Datum: floor under the body's middle; y to the rear, z up.
- Job: closes the rear half of an indoor robot's body.
- Front shell: meets it at y = 0, half width 288 at z 139 and 225 at z 1,001.
- Skirt below: top at z 138. Cap above: its seam rises 5 degrees rearward, from z 1,001 at y = 0. The body reaches y 291 at the foot and 240 at the top.
- Frame tabs: M4, at y 28, z 345 and 732, both flanks.
- Passing through the back: a pod 308 wide, z 328 to 905, corners R34; a dust box 206 wide, up to z 301 and at its lid's screws to z 306.5, drawn out rearward.
- Panel fittings, M22: drain cock at x −165 and brake lever at x +165, both z 285. The lever has a 4 mm peg 17 above its axis.
- A 46 mm hose leaves the +x flank at y 68, z 227.
- Load: hand force on cock and lever. Disinfectant mist, daily wiping.
- 150 a year; no tool above 8,000 dollars.

A cover nearly 900 mm high at 150 a year, under that tool limit, points to vacuum forming. I use ABS, 3 mm thick once formed, painted so that it wipes clean. The tool's surface, ends included, is about 0.97 m² on a footprint of 0.45 m², so the sheet thins to about 1/2.1 and must start about 6.5 mm thick. The walls lean in 3 degrees from the seam towards the rear, so the half draws off a one-piece tool.

All openings are routed or drilled afterwards. The pod's opening is 1.5 mm larger than the pod all round. The dust box gets a notch 209 mm wide that runs out at the lower edge, so there is no thin bridge of plastic under the box. The front edge stops 0.75 mm short of y = 0, its half of a 1.5 mm seam.

Cock and lever have 22.5 mm holes. A 4.1 mm hole takes the lever's peg, so turning the lever loads the wall and not just the friction of its nut. The hose has 2 mm all round in a 50 mm hole. Four 4.5 mm holes take the frame screws.

The part in CadQuery (millimetres):

```python
"""Rear shell."""

import math
import cadquery as cq

WALL = 3  # every vacuum-formed cover
DRAFT = 3
SEAM, CAP_GAP, POD_GAP = 1.5, 3.5, 1.5  # between the shells, under the cap, round the pod
BODY_ROWS = {  # z: half width, then reach and fullness of the rear half
    90: (292, 294, 3.05),
    1060: (221, 238, 2.2),
}
SHELL_Z0 = 139
TOP_Z = 1015
TOP_SLOPE = 5
CAP_H = 10
PANEL_DRILL = 22.5
POD_W = 308
POD_Z0 = 328
POD_Z1 = 905
POD_R = 34
BOX_W = 206
BOX_Z1 = 298
EXHAUST_AT = (68, 227)
EXHAUST_HOLE = 50
SHELF_T = 3
MID_Z, UPPER_Z = 366, 753  # the tops of the two shelves
TAB_Y = 28
TAB_DROP = 18
COCK_AT = (-165, 285)
RELEASE_AT = (165, 285)
RELEASE_PEG = (4, 17)  # it takes the lever's torque: diameter, and how far above the axis


def slope(degrees):
    return math.tan(math.radians(degrees))


def oval_point(half, reach, n, t):
    """A point of a half oval (n: 2 an ellipse, 3 full) that leans in from its ends by DRAFT."""
    r = (abs(math.cos(t)) ** n + abs(math.sin(t)) ** n) ** (-1 / n)
    depth = reach * r * math.sin(t)
    return cq.Vector((half - slope(DRAFT) * depth) * r * math.cos(t), depth, 0)


def oval(half, reach, n, inset=0.0):
    """A closed half oval from +x round the rear to -x, set in by inset."""
    at = lambda t: oval_point(half, reach, n, min(max(t, 0), math.pi))
    turns = [math.pi * k / 24 for k in range(25)]
    ways = [(at(t + 1e-4) - at(t - 1e-4)).normalized() for t in turns]
    points = [at(t) + cq.Vector(-w.y, w.x, 0) * inset for t, w in zip(turns, ways)]
    points[0] = cq.Vector(points[0].x, 0, 0)
    points[-1] = cq.Vector(points[-1].x, 0, 0)
    step = (points[1] - points[0]).Length
    curve = cq.Edge.makeSpline(
        points, tangents=[ways[0] * step, ways[-1] * step], parameters=list(range(25)), scale=False
    )
    return cq.Wire.assembleEdges([curve, cq.Edge.makeLine(points[-1], points[0])])


def skin(t, z):
    """The point of the body's outer skin at angle t and height z."""
    (z0, low), (z1, high) = BODY_ROWS.items()
    a, b = oval_point(*low, t), oval_point(*high, t)
    return a + (b - a) * ((z - z0) / (z1 - z0)) + cq.Vector(0, 0, z)


def on_skin(z, x=None, y=None):
    """A plane that touches the skin at height z and at x (or at y, on the +x side); its z points outward, its x is level."""
    lo, hi = 0, math.pi if y is None else math.pi / 2
    for _ in range(40):
        t = (lo + hi) / 2
        p = skin(t, z)
        lo, hi = (t, hi) if (p.x > x if y is None else p.y < y) else (lo, t)
    along = skin(t + 1e-3, z) - skin(t - 1e-3, z)
    return cq.Plane(origin=p, xDir=along, normal=along.cross(skin(t, z + 1) - p))


def half_body(inset=0.0):
    """The tapered body's rear half, longer than the shell."""
    rows = [oval(*row, inset).moved(cq.Location((0, 0, z))) for z, row in BODY_ROWS.items()]
    return cq.Workplane(obj=cq.Solid.makeLoft(rows, True))


def window(w, h, r, z):
    """A cutter through the rear wall with rounded corners, centred at height z."""
    return (
        cq.Workplane("XY")
        .box(w, 260, h, centered=(True, False, True))
        .edges("|Y")
        .fillet(r)
        .translate((0, 100, z))
    )


def shell_screws():
    """Where the shell is screwed to the frame, as planes on the skin."""
    right = [on_skin(z - TAB_DROP, y=TAB_Y) for z in (MID_Z - SHELF_T, UPPER_Z - SHELF_T)]
    flip = lambda v, s=1: cq.Vector(-v.x, v.y, v.z) * s
    return right + [cq.Plane(flip(p.origin), flip(p.xDir, -1), flip(p.zDir)) for p in right]


def through_skin(body, planes, d=4.5):
    for plane in planes:
        body = body.cut(cq.Workplane(plane).transformed(rotate=(0, 0, 45)).cylinder(4 * WALL, d / 2))
    return body


TOP = cq.Plane(cq.Location((0, 0, TOP_Z), (TOP_SLOPE, 0, 0)))
COCK = on_skin(COCK_AT[1], x=COCK_AT[0])
RELEASE = on_skin(RELEASE_AT[1], x=RELEASE_AT[0])
PEG = cq.Plane(RELEASE.toWorldCoords((0, RELEASE_PEG[1])), RELEASE.xDir, RELEASE.zDir)
EXHAUST = cq.Plane(on_skin(EXHAUST_AT[1], y=EXHAUST_AT[0]).origin, (0, 1, 0), (1, 0, 0))

slab = (
    cq.Workplane("XY")
    .box(1000, 500, 1100 - SHELL_Z0, centered=(True, False, False))
    .translate((0, SEAM / 2, SHELL_Z0))
)
above = cq.Workplane(TOP).workplane(offset=-CAP_H - CAP_GAP).rect(1000, 1000).extrude(200)

shell = (
    half_body()
    .intersect(slab)
    .cut(above)
    .cut(half_body(WALL))
    .cut(window(POD_W + 2 * POD_GAP, POD_Z1 - POD_Z0 + 2 * POD_GAP, POD_R + POD_GAP, (POD_Z0 + POD_Z1) / 2))
    .cut(window(BOX_W + 3, BOX_Z1 - SHELL_Z0 + 31, 8, (SHELL_Z0 + BOX_Z1 - 9) / 2))
)
shell = through_skin(shell, shell_screws())
shell = through_skin(shell, [COCK, RELEASE], PANEL_DRILL)
shell = through_skin(shell, [PEG], RELEASE_PEG[0] + 0.1)
shell = shell.cut(cq.Workplane(EXHAUST).cylinder(10 * WALL, EXHAUST_HOLE / 2))

result = shell
```
